Please design the spindle that carries a moulded double gear in a battery toy. It turns with the gear, and its ends run in open plastic notches with a dab of grease.

Measured along the axis from the middle of the gear's large wheel: one notch is 2.55 mm wide and lies between −5.6 and −2.1 mm for one of the toy's two spindles, and between −3.7 and −2.1 mm for the other. The notch at the far end is 2.15 mm wide and lies between 16.5 and 18.1 mm for both. The gear's bore is at least 3.6 mm up to 8.5 mm, narrows to 1.97 mm by 9.35, and runs on at that size to 16.3 mm.

The worst load is 7 N across the axis at 14 mm, when the toy's wheel is jammed. The speed is 208 rpm at most. There are two in each toy, so 200,000 a year.

The notches and the bore ask for two diameters, so I use a stepped pin: 2.4 mm from −6 to 9 mm, then 2 mm to 18.6. It goes in from the wheel's side, through the wide part of the bore, and stops when its shoulder meets the cone inside. That sets its place without a gauge. Both ends stand past their notches by about half a millimetre, except that the thick end stands 2.3 mm past the shorter notch.

At 200,000 a year it is headed from steel wire, step included, with a knurl rolled on the thin part where the gear grips. Turning would waste time and bar on so simple a shape.

The notches' middles are at most about 21 mm apart. A load of 7 N at 14 mm bends the pin with 7 × 17.9 × 3.3/21.2 = 19.5 N·mm, or 25 MPa in the 2 mm section, which soft steel carries easily. Chamfered ends start it into the gear.

CAD program (CadQuery, mm):

```python
"""Gear spindle. Its shoulder stops in the gear's bore; the knurl on the thin part, 0.1 proud where the gear grips, is not drawn."""

import cadquery as cq

BODY_D = 2.4
SHAFT_D = 2
STEP_L = 0.35
SPINDLE_ENDS = (-6, 18.6)
SPINDLE_STEP = 9

SPINDLE_PROFILE = [
    (0, SPINDLE_ENDS[0]),
    (BODY_D / 2 - 0.2, SPINDLE_ENDS[0]),
    (BODY_D / 2, SPINDLE_ENDS[0] + STEP_L),
    (BODY_D / 2, SPINDLE_STEP),
    (SHAFT_D / 2, SPINDLE_STEP + STEP_L),
    (SHAFT_D / 2, SPINDLE_ENDS[1] - STEP_L),
    (SHAFT_D / 2 - 0.2, SPINDLE_ENDS[1]),
    (0, SPINDLE_ENDS[1]),
]

spindle = cq.Workplane("XZ").polyline(SPINDLE_PROFILE).close().revolve(360, (0, 0), (0, 1))

result = spindle
```
